Please design the cover for a screwed coupling on a robot arm. Ten countersunk M5 screws sit in a ring round the coupling, with their heads 0.4 mm under the surface. The cover keeps cardboard dust out of them and shows a smooth joint.

It lies in a recess 147 mm in diameter and 16 mm wide, between two faces of 150 mm diameter. It may stand up to 0.5 mm proud of these. At one of the arm's couplings, the elbow joint's output, one of the two faces belongs to the housing that turns, and lies 0.5 mm beyond the edge of the recess. The screws are 8 mm from either side. There is no load beyond hands and a wiping cloth, but the cover must not creep round or work loose as the arm swings. Fitters put it over the 150 mm neck before the coupling is closed and move it into place afterwards; for service it comes off and goes back. Each arm has three, which makes 600 a year.

A cover that passes over 150 mm and then grips 147 mm has to stretch, so it is a closed rubber ring with no joint or clasp. EPDM suits an open, dry place where it is handled.

The section is a plain rectangle, so the ring is cut from extruded tube and needs no mould. It is cut 16 mm wide and narrows by about 0.2 mm when it is stretched onto its seat, so at two of the three couplings it all but fills the recess from face to face, which stops it from wandering sideways. At the elbow joint's output the turning face lies 0.5 mm off, and only the ring's grip keeps it from rubbing there and being dragged round.

The bore is 143 mm, 4 less than the seat, so the ring grips with a stretch of 4 / 143 = 2.8%. A bore only 0.8 mm under the seat, a stretch of 0.5%, wouldn't surely keep the ring tight: the bore of an extruded tube this wide varies by 1 mm or more, and in a joint that warms by 30 °C the rubber grows about 0.6 mm more than its aluminium seat. Together these take 1.6 mm or more, twice that 0.8. To pass the neck the ring stretches by 7 / 143 = 4.9%, which hands can do.

The outside is 146.8 mm before the ring is stretched, so the wall is 1.9 mm. In a recess 1.5 mm deep the ring stands about 0.4 mm proud, within the limit.

The part in CadQuery (millimetres):

```python
"""Medium band."""

import cadquery as cq

STRETCH = 4  # of a rubber ring on its seat: more than the tube's tolerance and the rubber's growth take up
BAND_WALL = 1.9  # the ring is drawn free, as it is cut from the tube

neck = 150  # diameter of the output end and of the side port
band = 16
band_t = 1.5

bore = neck - 2 * band_t - STRETCH

result = cq.Workplane("XY").circle(bore / 2 + BAND_WALL).circle(bore / 2).extrude(-band)
```
